- Job: turn a small motor's drive through 90° at 4:1, then pass it to a spur gear.
- Datum: gearbox seam on this gear's axis; z toward the wheel, mm.
- Runs free on a fixed 2.0 steel pin, at 2,400 rpm, greased.
- Input: acetal pinion, 8 teeth, module 0.5, tip diameter 5.1. Its axis lies in the plane z 0 and points at this gear's axis; it spans radii 4.4 to 9.8. It pushes with 0.83 N at stall, and 0.3 N toward −z.
- Output: acetal gear, 36 teeth, module 0.5, 20°, tip diameter 18.85, 12 away, z −1.3 to 0.9. It slides into mesh from the side or the end, and resists with 2.2 N.
- Thrust faces: housing at z −4.35, next gear at z 3.2.
- Room: radius 9.4 below z −1.65, where a shaft passes.
- Quantity: 20,000 a year.

The 4:1 step from 8 teeth asks for 32 face teeth. The output gear's 12 mm centre distance leaves a 12-tooth pinion. One PA6 moulding carries both, and PA6 suits the acetal gears on either side.

The face teeth stand on a disc of 9.1 mm radius, 1.55 mm thick. They are straight-sided, 1.1 mm high, and only 1.2 mm long, from radius 7.8 to 9.0 mm. Straight teeth match the pinion's pitch near one radius only, so a longer face would fit worse. They overlap the input pinion by 0.9 mm. The back is at z −4.3 mm; its play of 0.05 mm toward the housing keeps nearly all of that overlap.

The 12-tooth pinion has a tip radius of 3.6 mm and clears the input pinion's end by 0.8 mm. Its tooth ends are bevelled to lead the output gear in. Above it a 4.4 mm sleeve runs up to z 3.05 mm and spaces the next gear. The 2.2 mm bore runs free on the pin.

The model, in FreeCAD:

```python
"""Crown gear. Face teeth for the motor's pinion, and the pinion that drives the first compound gear."""

from math import acos, cos, degrees, pi, radians, sin, tan

import FreeCAD as App
import Part
from FreeCAD import Vector

LEAD_IN = 0.3
RUN = 0.2
MODULE, PRESSURE_ANGLE, TOOTH_THINNING = 0.5, 20, 0.05
MOTOR_TEETH, CROWN_TEETH = 8, 32
FAST_PINION, FAST_WHEEL, SLOW_PINION, SLOW_WHEEL = 12, 36, 16, 32
SHIFT = {MOTOR_TEETH: 0.3, FAST_PINION: 0.35, FAST_WHEEL: -0.2, SLOW_PINION: 0.2, SLOW_WHEEL: -0.05}
ADDENDUM = {MOTOR_TEETH: 0.8, FAST_PINION: 0.9, FAST_WHEEL: 1.05, SLOW_PINION: 1.0, SLOW_WHEEL: 1.05}
DEDENDUM = {MOTOR_TEETH: 1.25, FAST_PINION: 1.4, FAST_WHEEL: 1.3, SLOW_PINION: 1.4, SLOW_WHEEL: 1.35}
PIN_D = 2.0
SLEEVE_D = 4.4
END_PLAY = 0.15
CROWN_Z0, CROWN_ROOT_Z, CROWN_TIP_Z, CROWN_R0, CROWN_R1 = -4.3, -2.75, -1.65, 7.8, 9.0
FIRST_Z1 = 0.9
SECOND_Z0 = 3.2


def polar(r, angle):
    return Vector(r * cos(radians(angle)), r * sin(radians(angle)), 0)


def mouth(d, z, way=1):
    """The lead-in of a bore of diameter d that runs upward (way 1) or downward from a face at height z."""
    return Part.makeCone(d / 2 + LEAD_IN, d / 2, LEAD_IN, Vector(0, 0, z), Vector(0, 0, way))


def tip_radius(teeth):
    return MODULE * (teeth / 2 + ADDENDUM[teeth] + SHIFT[teeth])


def spur(teeth, gap_first=False):
    """Involute teeth, with a tooth (or a gap) on +X."""
    alpha, pitch_r = radians(PRESSURE_ANGLE), MODULE * teeth / 2
    base_r, tip_r, root_r = pitch_r * cos(alpha), tip_radius(teeth), pitch_r - MODULE * (DEDENDUM[teeth] - SHIFT[teeth])
    thickness = MODULE * (pi / 2 + 2 * SHIFT[teeth] * tan(alpha)) - TOOTH_THINNING

    def half_angle(r):
        roll = acos(min(1, base_r / r))
        return degrees(thickness / 2 / pitch_r + tan(alpha) - alpha - tan(roll) + roll)

    def spline(points):
        curve = Part.BSplineCurve()
        curve.interpolate(points)
        return curve.toShape()

    radii, step = [root_r + (tip_r - root_r) * k / 5 for k in range(6)], 360 / teeth
    edges = []
    for k in range(teeth):
        middle = step * (k + 0.5 * gap_first)
        rising, falling = ([polar(r, middle + s * half_angle(r)) for r in radii] for s in (-1, 1))
        edges += [
            spline(rising),
            Part.Arc(rising[-1], polar(tip_r, middle), falling[-1]).toShape(),
            spline(falling[::-1]),
            Part.Arc(falling[0], polar(root_r, middle + step / 2), polar(root_r, middle + step - half_angle(root_r))).toShape(),
        ]
    return Part.Face(Part.Wire(edges))


def polygon(points):
    return Part.Face(Part.makePolygon(points + points[:1]))


tip_w, root_w, top, tip_r = 0.26, 1.12, FIRST_Z1 + 0.4, tip_radius(FAST_PINION)
tooth = polygon([
    Vector(CROWN_R0, -root_w / 2, CROWN_ROOT_Z),
    Vector(CROWN_R0, root_w / 2, CROWN_ROOT_Z),
    Vector(CROWN_R0, tip_w / 2, CROWN_TIP_Z),
    Vector(CROWN_R0, -tip_w / 2, CROWN_TIP_Z),
]).extrude(Vector(CROWN_R1 - CROWN_R0, 0, 0))

base = Vector(0, 0, CROWN_Z0)
disc = Part.makeCylinder(CROWN_R1 + 0.1, CROWN_ROOT_Z - CROWN_Z0, base)
sleeve = Part.makeCylinder(SLEEVE_D / 2, SECOND_Z0 - END_PLAY - CROWN_Z0, base)
crown = [tooth.rotated(Vector(0, 0, 0), Vector(0, 0, 1), 360 / CROWN_TEETH * k) for k in range(CROWN_TEETH)]
pinion = spur(FAST_PINION, gap_first=True).translated(Vector(0, 0, CROWN_ROOT_Z)).extrude(Vector(0, 0, top - CROWN_ROOT_Z))

# the teeth's ends lead the first gear into mesh
lead = polygon([
    Vector(tip_r - 2 * LEAD_IN, 0, top),
    Vector(tip_r + LEAD_IN, 0, top),
    Vector(tip_r + LEAD_IN, 0, top - 1.5 * LEAD_IN),
]).revolve(Vector(0, 0, 0), Vector(0, 0, 1), 360)
pinion = pinion.cut(lead)

gear = disc.multiFuse([sleeve, pinion] + crown).removeSplitter()
gear = gear.cut(Part.makeCylinder((PIN_D + RUN) / 2, SECOND_Z0 - CROWN_Z0, base))
gear = gear.cut(mouth(PIN_D + RUN, CROWN_Z0))

result = gear
Part.show(result)
```
